Each drive wheel of a warehouse robot hangs on a rocker, whose 30 mm pin turns in two bearing blocks. The blocks need a true base on a welded 6 mm floor plate, which is never quite flat.

Datum: the floor plate's top, midway between the blocks. The pin's axis lies 54 mm up. Each block has a foot of 25 x 70 mm, the long side square to the pin, and its bore is 36 mm above that foot. The blocks stand 124.5 mm apart, middle to middle. Each is held by two M10 screws 48 mm apart, which come up through the floor, and placed by one 8 mm dowel between them, which also reaches into the floor. The pivot lifts with up to 700 N and pushes square to the pin with 640 N. Indoors, dry; 400 a year.

If the blocks stood straight on the weldment, the pin could bind in its bushes. So both stand on one loose plate that is machined by itself and never welded.

The heights leave 54 − 36 = 18 mm for it. I saw it from bright S235 flat bar, 154 x 70 mm, which holds both feet with about 2 mm to spare at each end. Both faces are milled. The blocks' seat and the two dowel holes are cut in one set-up, so the bores stay in line. The dowel holes are reamed 0.02 mm under size, to 7.98 H7, and placed within 0.05 mm. They grip the dowels, which stay in the plate when the blocks come off. The four screw holes are 11 mm, loose enough that they don't fight the dowels. Zinc plating keeps off rust.

CAD program (CadQuery, mm):

```python
"""Pivot plate."""

import cadquery as cq

ROCKER_X = 312
ROCKER_T = 50
BUSH_FLANGE = (42, 2)
END_PLAY = 0.5
PIN_BODY = 45
BLOCK = (25, 70, 64)
BLOCK_SCREWS = 48
DOWEL = (8, 30)
DOWEL_PRESS = -0.02
PIVOT_PLATE = (154, 70, 18)
THRUST_X = [ROCKER_X - PIN_BODY - END_PLAY / 2, ROCKER_X + ROCKER_T + END_PLAY / 2]  # the faces of the bushes' flanges
BLOCK_X = [x + way * (BUSH_FLANGE[1] + BLOCK[0] / 2) for x, way in zip(THRUST_X, (-1, 1))]
PIVOT_X = sum(BLOCK_X) / 2


def grid(across, along):
    """The corners of a rectangular hole pattern."""
    return [(x * across / 2, y * along / 2) for x in (-1, 1) for y in (-1, 1)]


PLATE_SCREWS, PLATE_DOWELS = grid(BLOCK_X[1] - BLOCK_X[0], BLOCK_SCREWS), [(x - PIVOT_X, 0) for x in BLOCK_X]

plate = (
    cq.Workplane("XY")
    .rect(*PIVOT_PLATE[:2])
    .pushPoints(PLATE_SCREWS)
    .circle(11 / 2)
    .extrude(PIVOT_PLATE[2])
    .cut(
        cq.Workplane("XY")
        .pushPoints(PLATE_DOWELS)
        .circle((DOWEL[0] + DOWEL_PRESS) / 2)
        .extrude(PIVOT_PLATE[2])
    )
)

result = plate
```
